Two 6003 ball bearings on a 17.01 mm spindle must keep their inner rings exactly 34 mm apart. We need the piece that goes between them.

The spindle runs at 4,000 rpm. A spring loads the bearings against each other with 60 N, and that force passes from one inner ring to the other through this part. The inner rings are 22.8 mm across at their faces; seals and balls begin outside that. The housing's bore round them is 35 mm and stands still. The part slides over the spindle by hand at assembly and turns with it. The place is closed but can get warm and damp, and no grease reaches the spindle there. Quantity: 300 a year.

Length and squareness do the work here. If the end faces aren't parallel, they tilt the inner rings and the spindle runs rough. Turning gives both: the sleeve is bored and faced from bar to 34 mm. Free-cutting 303 stainless machines well and won't rust onto the spindle in the damp.

The outside is 22 mm, 0.8 mm less than the inner rings' faces, so it presses on those rings alone and can't rub the seals. The bore is 17.2 mm, which leaves 0.19 mm on the spindle: it slides on by hand, yet stays close enough to centre that its unbalance is small.

That leaves a 2.4 mm wall, with end faces of 111 mm² between the chamfers. Under 60 N the stress there is 0.5 MPa, so strength decides nothing. All edges have 0.3 mm chamfers, to keep burrs off the bearing faces and to start it over the spindle.

The part in FreeCAD (millimetres):

```python
"""Bearing sleeve."""

import FreeCAD as App
import Part
from FreeCAD import Vector

SLEEVE_L = 34
SLEEVE_OUTSIDE, SLEEVE_INSIDE = 22, 17.2
edge = 0.3

sleeve = Part.makeCylinder(SLEEVE_OUTSIDE / 2, SLEEVE_L).cut(Part.makeCylinder(SLEEVE_INSIDE / 2, SLEEVE_L))
sleeve = sleeve.makeChamfer(edge, [e for e in sleeve.Edges if isinstance(e.Curve, Part.Circle)])

result = sleeve
Part.show(result)
```
